Each of the four free-rolling wheels of a pool cleaner needs a soft tread that won't mark or scratch tile; at four a robot that is 80,000 a year. The wheel is a polypropylene disc whose axle must run 83 mm above the floor. Measured inward from the tread's outer face, its rim is 155 mm across and ends at 29.5 mm, where it is about 2 mm thick, and its front face slopes from 4 mm deep at 65 mm radius to 6.3 mm deep at the rim; three windows between the disc's arms cut that face away out to 74.8 mm radius, over some 55% of the way round; behind the rim 17 mm is free. A wheel carries about 5 N under water and 50 N on the deck, is pushed sideways on slopes, and lives in chlorine and sun.

Axle height sets the outer diameter at 166 mm, which leaves 5.5 mm of tread over the rim. I use TPE and injection mould it straight onto the wheel. A separate stretched tyre would be another fitting step, 80,000 times a year.

Sideways pushes must not walk it off, so the tyre holds by shape as well as by bond. In front, a lip runs over the disc's face down to a radius of 65 mm. It bears on the full face only at the three arms; across the windows it has just the outer 2.5 mm of the face behind it and hangs free further in. There the mould needs cores that fill the windows from behind and form the lip's back, or the TPE runs through. Behind, 3 mm of material turns in over the end of the rim. The disc is thus gripped between the two.

The full width is 32.5 mm. The tread is crowned by 0.4 mm and its edges are rounded by 2.5 mm, so the wheel has no sharp corner to catch on tile joints when it is dragged a little sideways.

The model, in FreeCAD:

```python
"""Tyre."""

import math

import FreeCAD as App
import Part
from FreeCAD import Vector

TYRE_WIDTH = 32.5
TYRE_R = 83
TYRE_LIP_R = 65
RIM_R = 77.5
RIM_DEPTH = 29.5
DISC_EDGE = [(TYRE_LIP_R, -4), (RIM_R - 0.2, -6.3), (RIM_R + 0.2, -RIM_DEPTH)]

FILLET_R = 2.5
CROWN = 0.4

# The tread is an arc that rises by CROWN over the width; its corners are rounded
half = TYRE_WIDTH / 2
tread_r = (half**2 + CROWN**2) / (2 * CROWN)
angle = math.asin((half - FILLET_R) / (tread_r - FILLET_R))
fillet_x = TYRE_R - tread_r + (tread_r - FILLET_R) * math.cos(angle)


def fillet_point(a, side):
    """Point at angle a on the upper (side=1) or lower (side=-1) corner fillet."""
    x = fillet_x + FILLET_R * math.cos(a)
    z = half - FILLET_R + FILLET_R * math.sin(a)
    return Vector(x, 0, -half + side * z)


middle = (angle + math.pi / 2) / 2
top = Vector(fillet_x, 0, 0)
bottom = Vector(fillet_x, 0, -TYRE_WIDTH)
tread_top = fillet_point(angle, 1)
tread_bottom = fillet_point(angle, -1)

points = [(RIM_R - 1.5, -TYRE_WIDTH), (RIM_R - 1.8, -RIM_DEPTH), *DISC_EDGE[::-1], (TYRE_LIP_R + 0.1, -3.2), (72, 0)]
outline = Part.makePolygon([bottom] + [Vector(x, 0, z) for x, z in points] + [top])
arcs = [
    Part.Arc(top, fillet_point(middle, 1), tread_top).toShape(),
    Part.Arc(tread_top, Vector(TYRE_R, 0, -half), tread_bottom).toShape(),
    Part.Arc(tread_bottom, fillet_point(middle, -1), bottom).toShape(),
]
section = Part.Face(Part.Wire(outline.Edges + arcs))
tyre = section.revolve(Vector(0, 0, 0), Vector(0, 0, 1), 360)

result = tyre
Part.show(result)
```
